The frame joins a changeover switch's drive to its two decks of poles. Datum: output shaft axis on the mounting plate's face; x right, y up, z forward.

- Plate: M6 threads at x −106 and −34, y ±69.
- Shaft bush: 13 mm outside, along z.
- Rotor bushes: 25 mm outside, along x at z 52 and 140. Mitre gears link them to the shaft.
- Poles bear at x = 24. M5 rods: y ±50, z 23, 81, 111, 169. A fault loads each with 123 N.
- Pillars, M5 screws from behind: (−108, ±45), (−30, −45), (−21, 20).
- Front plate: 4 mm, rear face z = 188. Its tongue, y ±32.9, needs support and location at x 21 to 24.
- Spring and gear: radius 23.5, z 162 to 187. The gear's toothed side has a radius of 36.25, and at either end of its swing the last tooth reaches about x = 23.
- Motor tail: 16 mm, x −81.6, back to z = 2.
- M3 screws: (−70, ±70), (−13, ±70), (−18, −22.8), (4.2, −33.1).
- 500 a year.

Mitre gears run well only if the shaft and both rotor axes meet squarely. One piece therefore holds all three bushes: a base on the mounting plate, and a wall folded up from it for the poles. It is laser cut and bent from 3 mm S235, without a press tool at 500 a year. The bearing seats are laser cut 1 mm small. After bending they are bored true in one clamping and then reamed, so the fold's error doesn't reach the gears; a reamer alone would follow the cut holes.

The base is 156 mm high to take the screws at y = ±69 and ±70. The wall needs only 111 mm for the rods at ±50.

Spring and gear hub reach 23.5 mm from the axis, and the gear's teeth swing round to about x = 23, but the wall's inner face stands at 21. Above z = 162 the wall is therefore open between y = ±30.5. The teeth, at radius 36.25, pass the edges of this opening with 0.8 mm to spare. Beside this opening, shoulders at z = 188 carry the front plate's tongue, and two tenons 4 mm wide keep it from shifting up or down.

A 20 mm hole clears the motor's tail by 2 mm all round. The M3 holes are tapped in the sheet.

CAD program (build123d, mm):

```python
"""Switch frame. The base, and the wall that carries both decks"""

from build123d import *

DECK = 88
MECHANISM_W = 48
OPERATOR_W = 92
REAR_DECK = 52
FRONT_DECK = REAR_DECK + DECK
TIE_RODS = [(x, y) for x in (-29, 29) for y in (-50, 50)]
FRAME_T = 3
FRAME_H = 156
FRONT_PLATE = 188
FRONT_PLATE_T = 4
FRAME_WALL_H, FRAME_SHOULDER, FRAME_TENON = 111, 30.5, (33, 37)  # shoulders and tenons count from the middle
FRAME_BOLTS = [(x, y) for x in (-106, -34) for y in (-69, 69)]
COVER_SCREWS = [(x, y) for x in (-70, -13) for y in (-70, 70)]
REAR_PILLARS = [(-108, 45), (-108, -45), (-30, -45)]
SECTOR_MODULE = 1.25
SECTOR_TEETH = 56
COUNTER_TEETH = 17
WHEEL_MODULE = 1
WHEEL_TEETH = 50
PINION_TEETH = 22
COUNTER_X = -SECTOR_MODULE * (SECTOR_TEETH + COUNTER_TEETH) / 2
MOTOR_X = COUNTER_X - WHEEL_MODULE * (WHEEL_TEETH + PINION_TEETH) / 2
MOTOR_TAIL = 16
OUTPUT_SEAT = 13
ROTOR_SEAT = 25
DRIVER_LEVEL = 158
DRIVER_T = 4
LEVER_PIVOT = (-21, 20)
MICRO_HOLES = [(-18, -22.8), (4.2, -33.1)]
CUT = Mode.SUBTRACT


def block(x0, x1, y0, y1, z0, z1, mode=Mode.ADD):
    with Locations(((x0 + x1) / 2, (y0 + y1) / 2, (z0 + z1) / 2)):
        Box(abs(x1 - x0), abs(y1 - y0), abs(z1 - z0), mode=mode)


def boss(d, z0, z1, places=((0, 0),), mode=Mode.ADD):
    with Locations([(x, y, (z0 + z1) / 2) for x, y in places]):
        Cylinder(d / 2, abs(z1 - z0), mode=mode)


def drill(d, z0, z1, places=((0, 0),)):
    boss(d, z0, z1, places, CUT)


def cross_drill(d, length, places, axis="x"):
    with Locations(places):
        Cylinder(d / 2, length, rotation=(0, 90, 0) if axis == "x" else (90, 0, 0), mode=CUT)


def outline(points):
    """A face through corners (x, y) or (x, y, radius)."""
    with BuildSketch(mode=Mode.PRIVATE) as face:
        corners = [p[:2] for p in points]
        clockwise = sum(a[0] * b[1] - a[1] * b[0] for a, b in zip(corners, corners[1:] + corners[:1])) < 0
        Polygon(corners[::-1] if clockwise else corners, align=None)
        for x, y, r in (p for p in points if len(p) > 2):
            fillet(face.vertices().sort_by_distance((x, y, 0))[0], r)
    return face.sketch


def folded(path, t, r):
    """The section of a sheet t thick along a middle line, bent to the inside radius r."""
    points = [Vector(p) for p in path]
    ways = [(b - a).normalized() for a, b in zip(points, points[1:])]
    left, right = [], []
    for p, a, b in zip(points, ways[:1] + ways, ways + ways[-1:]):
        out = Vector(-(a + b).Y, (a + b).X) * (t / 2 / (1 + a.dot(b)))
        turn = a.cross(b).Z
        radii = ((), ()) if abs(turn) < 1e-9 else ((r,), (r + t,)) if turn > 0 else ((r + t,), (r,))
        left.append(((p + out).X, (p + out).Y, *radii[0]))
        right.append(((p - out).X, (p - out).Y, *radii[1]))
    return outline(right + left[::-1])


def pad(size, z0, z1, r=0, at=(0, 0), taper=0, mode=Mode.ADD):
    """A rounded rectangle from z0 to z1, narrowing by the taper."""
    with BuildSketch(Plane.XY.offset(z0), mode=Mode.PRIVATE) as face:
        with Locations(at):
            RectangleRounded(*size, r) if r else Rectangle(*size)
    extrude(face.sketch, z1 - z0, taper=taper, mode=mode)


FRAME_ROD_HOLE, FRAME_RODS = 5.3, [(MECHANISM_W / 2, y, level - x) for level in (FRONT_DECK, REAR_DECK) for x, y in TIE_RODS]

h, wall = FRAME_T / 2, MECHANISM_W / 2 - FRAME_T / 2
left, top, (inner, outer) = -MECHANISM_W / 2 - OPERATOR_W, FRONT_PLATE + FRONT_PLATE_T, FRAME_TENON
with BuildPart() as frame:
    extrude(Plane.XZ * folded([(left, h), (wall, h), (wall, top)], FRAME_T, FRAME_T), FRAME_WALL_H / 2, both=True)
    pad((10 - left, FRAME_H), 0, FRAME_T, 4, ((10 + left) / 2, 0))
    for s in (-1, 1):  # tenons and shoulders for the front plate
        block(0, MECHANISM_W, s * outer, s * FRAME_H / 2, FRONT_PLATE - 3, top, CUT)
    block(0, MECHANISM_W, -inner, inner, FRONT_PLATE, top, CUT)
    block(0, MECHANISM_W, -FRAME_SHOULDER, FRAME_SHOULDER, DRIVER_LEVEL + DRIVER_T, top, CUT)
    cross_drill(ROTOR_SEAT, 2 * FRAME_T, [(wall, 0, level) for level in (REAR_DECK, FRONT_DECK)])
    cross_drill(FRAME_ROD_HOLE, 3 * FRAME_T, FRAME_RODS)
    drill(OUTPUT_SEAT, 0, FRAME_T)
    drill(MOTOR_TAIL + 4, 0, FRAME_T, [(MOTOR_X, 0)])
    drill(6.6, 0, FRAME_T, FRAME_BOLTS)
    drill(5.5, 0, FRAME_T, REAR_PILLARS + [LEVER_PIVOT])
    drill(3, 0, FRAME_T, COVER_SCREWS + MICRO_HOLES)  # tapped

result = frame.part
```
